Each driven joint of an exoskeleton has a strain wave gear. This housing holds the gear's fixed ring and the joint's main bearing to the joint plate.

z runs outward from the plate's face:
- plate recess 85 mm across, with a shim under the bearing; eight M4 screws come through the plate on a 93 mm circle;
- crossed roller bearing, 80 mm outside, z = −3 to 10 mm; its outer ring must be clamped;
- fixed gear ring 85 × 10 mm from z = 36 mm, twelve M4 on 75 mm; a cup 63 mm across turns below it;
- the motor housing, 103 mm across, starts at z = 42 mm, centres on the same ring and is tied by six M4 on 95 mm; the joint must keep grease in;
- a cover 106 mm inside surrounds it all, and wires up to 3 mm thick pass at a radius of 49 mm.

Peak torque is 137 N m. Mass matters. 400 a year.

Bearing and gear must run true to each other, so this is a turned ring of 7075-T6, cut from tube in two chuckings.

The bearing seat is 80.02 mm, with a 74 mm shoulder at z = 10 mm. The housing stops 0.2 mm short of the ring's face, so the spigot's end never takes the clamping force from the ring. An 84.84 mm spigot centres it in the plate. The gear ring sits 6 mm deep and leaves 4 mm to centre the motor housing; a groove at the joint takes an O-ring.

Torque hardly loads the wall: 137 N m in a 3 mm tube of 77 mm mean diameter is 5 MPa. So the outside is waisted to 80 mm round the cup, and both rims are cut back to 91 mm between 9 mm lobes for the screws. The wires pass between two lobes.

CAD program (CadQuery, mm):

```python
"""Reducer mount."""

import math
import cadquery as cq

MILLED_FIT = 0.16
SLIP = 0.02
LEAD_IN = 0.4
M4, PITCH = 4, 0.7
MAIN_OD = 80
MAIN_W = 13
MAIN_Z = -3
MAIN_TOP = MAIN_Z + MAIN_W
SPLINE_OD = 85
SPLINE_PCD = 75
SPLINE_N = 12
SPLINE_Z = 36
HOUSING_D = 103
SPLIT_Z = 42
SPIGOT_D = 85
REDUCER_WAIST = (84, 12, SPLIT_Z - 9)
BEARING_WAIST, CUP_WAIST = (88.5, 8.5, 13), (80, 14, 22)  # the reducer mount is turned thinner above its threads and round the cup
LOBE_ROOT, LOBE_W, LOBE_BLEND = 91, 9, 7.5  # the housings' rims are cut back between their screws
PLATE_PCD, TIE_PCD = 93, 95
DRUM_D = 110

spigot_r = (SPIGOT_D - MILLED_FIT) / 2
main_r = (MAIN_OD + SLIP) / 2
housing_r = HOUSING_D / 2
spline_r = SPLINE_OD / 2
bottom = MAIN_Z + 0.2
ledge = SPLIT_Z - 0.8

REDUCER_MOUNT = [
    # outside, upwards
    (spigot_r - LEAD_IN, bottom),
    (spigot_r, bottom + LEAD_IN),
    (spigot_r, 0),
    (housing_r - LEAD_IN, 0),
    (housing_r, LEAD_IN),
    (housing_r, SPLIT_Z - LEAD_IN),
    (housing_r - LEAD_IN, SPLIT_Z),
    # inside, downwards
    (spline_r + 1.3, SPLIT_Z),
    (spline_r + 1.3, ledge),
    (spline_r + 0.2, ledge),
    (spline_r, ledge - 0.2),
    (spline_r, SPLINE_Z),
    (67 / 2, SPLINE_Z),
    (67 / 2, 23),
    (74 / 2, 23),
    (74 / 2, MAIN_TOP),
    (main_r, MAIN_TOP),
    (main_r, bottom + LEAD_IN),
    (main_r + LEAD_IN, bottom),
]


def groove(d, z0, z1):
    return cq.Workplane("XY", origin=(0, 0, z0)).circle(DRUM_D / 2).circle(d / 2).extrude(z1 - z0)


def bored(pcd, count, start, d, z0, z1):
    return (
        cq.Workplane("XY", origin=(0, 0, z0))
        .polarArray(pcd / 2, start, 360, count)
        .circle(d / 2)
        .extrude(z1 - z0)
    )


def lobes(count, height):
    """A lobe for each screw; the wires pass between two of them."""
    body = cq.Workplane("XY").circle(LOBE_ROOT / 2).extrude(height)
    for k in range(count // 2):
        pair = cq.Workplane("XY").box(HOUSING_D + 4, LOBE_W, height, centered=(True, True, False))
        body = body.union(pair.rotate((0, 0, 0), (0, 0, 1), 360 * k / count))
    return (
        body.edges("|Z")
        .filter(lambda e: math.hypot(e.Center().x, e.Center().y) < TIE_PCD / 2)
        .fillet(LOBE_BLEND)
    )


def scallop(count, start, z0, z1):
    return (
        cq.Workplane("XY")
        .rect(DRUM_D + 10, DRUM_D + 10)
        .extrude(z1 - z0)
        .cut(lobes(count, z1 - z0))
        .rotate((0, 0, 0), (0, 0, 1), start)
        .translate((0, 0, z0))
    )


mount = cq.Workplane("XZ").polyline(REDUCER_MOUNT).close().revolve(360, (0, 0, 0), (0, 1, 0))

for waist in (REDUCER_WAIST, BEARING_WAIST, CUP_WAIST):
    mount = mount.cut(groove(*waist))

# the blind holes are drilled deeper than their threads
mount = (
    mount.cut(bored(PLATE_PCD, 8, -67.5, M4, 0, BEARING_WAIST[1]))
    .cut(bored(TIE_PCD, 6, 0, M4, REDUCER_WAIST[2], SPLIT_Z))
    .cut(bored(SPLINE_PCD, SPLINE_N, 0, M4 - PITCH, SPLINE_Z - 8 - 3 * PITCH, SPLINE_Z))
    .cut(bored(SPLINE_PCD, SPLINE_N, 0, M4, SPLINE_Z - 8, SPLINE_Z))
)

mount = mount.cut(scallop(8, -67.5, 0, BEARING_WAIST[1]))
mount = mount.cut(scallop(6, 0, REDUCER_WAIST[2], SPLIT_Z))

result = mount
```
